- Closes the gap between two decks at the nose and at the tail of a spraying drone, and holds the end of a plastic cover.
- Datum: the plate's outer face, on the craft's centreline, midway between the decks.
- Decks: inner faces 20 mm above and below. One M4 screw comes through each deck at 30 mm either side, 14 mm inward.
- Cover: two M3 screws from outside, 52 mm either side and 4 mm up.
- At the tail a 10 mm status lamp shows through on the centreline, 4 mm up. One part serves both ends.
- Sponge seals, 2 to 8 mm inward, continue the wall from 65 mm either side.
- Free depth along the decks: 20.8 mm inward, where a circuit board's posts stand at the tail.
- No flight load is assigned to it; it takes screw tension and knocks on the cover.
- Damp, with some spray. 4,800 a year.

Screws arrive from three directions, and none of them leaves room for a loose nut once the bay is closed. A bent channel offers a face to each: a web for the cover and a leg against each deck.

It is laser-cut and bent from 1.9 mm 5052-H32, which takes the 2 mm inside bend radius. The web is 40 mm high, to fill the gap, and 142 mm wide, to lap 6 mm over each seal. The seals start 2 mm inward, just behind the 1.9 mm web, so at 130 mm web and sponge would meet only edge to edge, and spray could creep through a slit of about 0.1 mm. The lapped end of each strip is pressed against the web's back between the legs, which stand 36.2 mm apart. The seals' designer is asked to nick those last 6 mm by 1.9 mm, top and bottom, to clear the legs. The legs are 20 mm deep, which stays within the free depth but leaves only 6 mm of metal beyond the M4 centres; nut makers advise about 7 mm, so the edge may bulge a little.

Sheet this thin holds too few threads, so six self-clinching nuts are pressed in, four M4 and two M3. Their holes are drilled in a jig to 5.4 and 4.2 mm, since the nuts depend on hole size. Both ends get the 10 mm lamp hole, so there is only one part to stock; at the nose the hole needs a plug.

The model, in CadQuery:

```python
"""End plate, drawn with its web flat: x points up on the craft, y across it and z inward from the outer face."""

import cadquery as cq

SIDES = (-1, 1)
CLINCH_HOLE = {3: 4.2, 4: 5.4, 5: 6.4}
AXIS_Z = 508
BEAM = 40
SHEET, BEND_R = 1.9, 2
END_PLATE_W = 142  # laps 6 mm over the sponge seal at each side
END_PLATE_LEG = 20
END_PLATE_SCREW = (30, 14)
LAMP_D = 10
COVER_SCREW = (52, 512)


def channel(width, leg, length):
    """Bent sheet: the web lies on z = 0, and legs stand up at its ends in x."""
    t, r = SHEET, BEND_R
    inside = (
        cq.Workplane("XY", origin=(0, 0, t))
        .box(width - 2 * t, length, leg - t, centered=(True, True, False))
        .faces("<Z").edges("|Y").fillet(r)
    )
    return (
        cq.Workplane("XY")
        .box(width, length, leg, centered=(True, True, False))
        .faces("<Z").edges("|Y").fillet(r + t)
        .cut(inside)
    )


x, reach = END_PLATE_SCREW
leg_holes = (
    cq.Workplane("YZ")
    .pushPoints([(s * x, reach) for s in SIDES])
    .circle(CLINCH_HOLE[4] / 2)
    .extrude(BEAM, both=True)
)
cover_holes = (
    cq.Workplane("XY")
    .pushPoints([(COVER_SCREW[1] - AXIS_Z, s * COVER_SCREW[0]) for s in SIDES])
    .circle(CLINCH_HOLE[3] / 2)
    .extrude(SHEET)
)
lamp_hole = cq.Workplane("XY").center(COVER_SCREW[1] - AXIS_Z, 0).circle(LAMP_D / 2).extrude(SHEET)

result = (
    channel(BEAM, END_PLATE_LEG, END_PLATE_W)
    .cut(leg_holes)
    .cut(cover_holes)
    .cut(lamp_hole)
)
```
